This plate closes the front of a plotter's arm and carries the servo that lifts the pen. Datum: the arm's centre, u across, v up; w forward from the arm's end.

- Arm: 20 x 20, one M5 thread at its centre.
- Another flat plate lies on the front face and covers the centre. Two M3 screws at u ±21.5, v 2 go through both, and into a piece behind.
- Servo: case 22.8 x 12.2, centred at u −2, v −18. Its ears are 2.5 thick with holes 27.8 apart, and lie against the rear face. The case stands 4.3 ahead of them.
- A hardened 3 mm pin on the pen slide ends at w 6. With the pen on the paper it is at u −10.5, v −21. It needs 7 mm up and 2.5 down, and must be stopped within 1 mm beyond each, at 13 N.
- 400 a year.

The pin's end lies in this plate's own thickness, right where the servo needs an opening. So one window does two jobs: it passes the servo, and its edges stop the pin.

The window is 23.3 x 12.7, the case plus 0.5 mm. Its upper edge stops the pin at 7.85 mm. The lower edge alone would stop it at 1.85, short of the 2.5 needed, so a notch 5 wide and 1 deep under the pin moves that end to 2.85.

The plate is 8 mm acrylic, 60 x 56, laser-cut, with the precise work done on the mill. The M5 head must not stand proud under the next plate, so it sits in a flat counterbore 10 wide and 4 deep, with 4 mm left under it. The servo's ears screw into M2 threads in the plate, which saves two nuts in a cramped place. The M3 holes are 3.4 mm.

CAD program (FreeCAD, mm):

```python
"""Front plate."""

import FreeCAD as App
import Part
from FreeCAD import Vector

THICK = 8
CLEAR = {2: 2.4, 3: 3.4, 4: 4.5, 5: 5.5}
FRONT_W = 60
FRONT_TOP = 24
FRONT_BOTTOM = -32
FRONT_R = 3
SPARE_HOLE = (25.5, 2)  # across, diameter
FRONT_SINK = (10, 4)  # counterbore for a pan head M5
HEAD_SCREW = (21.5, 2)
SERVO_CASE = (22.8, 12.2)
SERVO_HOLES = 27.8
SERVO_PLAY = 0.5
SERVO_AT = (-2, -18)  # middle of the case
PIN_AT = (-10.5, -21)
PIN_NOTCH = (5, 1)  # wide and deep, in the lower edge of the servo's window
SIDES = (-1, 1)
HEAD_SCREWS = [(s * HEAD_SCREW[0], HEAD_SCREW[1]) for s in SIDES]
SERVO_SCREWS = [(SERVO_AT[0] + s * SERVO_HOLES / 2, SERVO_AT[1]) for s in SIDES]
SERVO_WINDOW = tuple(side + SERVO_PLAY for side in SERVO_CASE)
SPARE_HOLES = [(s * SPARE_HOLE[0], SERVO_AT[1]) for s in SIDES]


def rounded_box(x, y, width, height, radius):
    """Box as thick as the plate, centred on x and y, with its upright edges rounded."""
    box = Part.makeBox(width, height, THICK, Vector(x - width / 2, y - height / 2, 0))
    return box.makeFillet(radius, [e for e in box.Edges if e.BoundBox.ZLength > THICK / 2])


plate = rounded_box(0, (FRONT_TOP + FRONT_BOTTOM) / 2, FRONT_W, FRONT_TOP - FRONT_BOTTOM, FRONT_R)
plate = plate.cut(rounded_box(*SERVO_AT, *SERVO_WINDOW, SERVO_PLAY))
plate = plate.cut(
    rounded_box(PIN_AT[0], SERVO_AT[1] - SERVO_WINDOW[1] / 2, PIN_NOTCH[0], 2 * PIN_NOTCH[1], SERVO_PLAY)
)
for d, places in ((CLEAR[3], HEAD_SCREWS), (2, SERVO_SCREWS), (SPARE_HOLE[1], SPARE_HOLES)):
    for u, v in places:
        plate = plate.cut(Part.makeCylinder(d / 2, THICK, Vector(u, v, 0)))
plate = plate.cut(Part.makeCylinder(CLEAR[5] / 2, THICK))
plate = plate.cut(Part.makeCylinder(FRONT_SINK[0] / 2, FRONT_SINK[1], Vector(0, 0, THICK - FRONT_SINK[1])))

result = plate.removeSplitter()
Part.show(result)
```
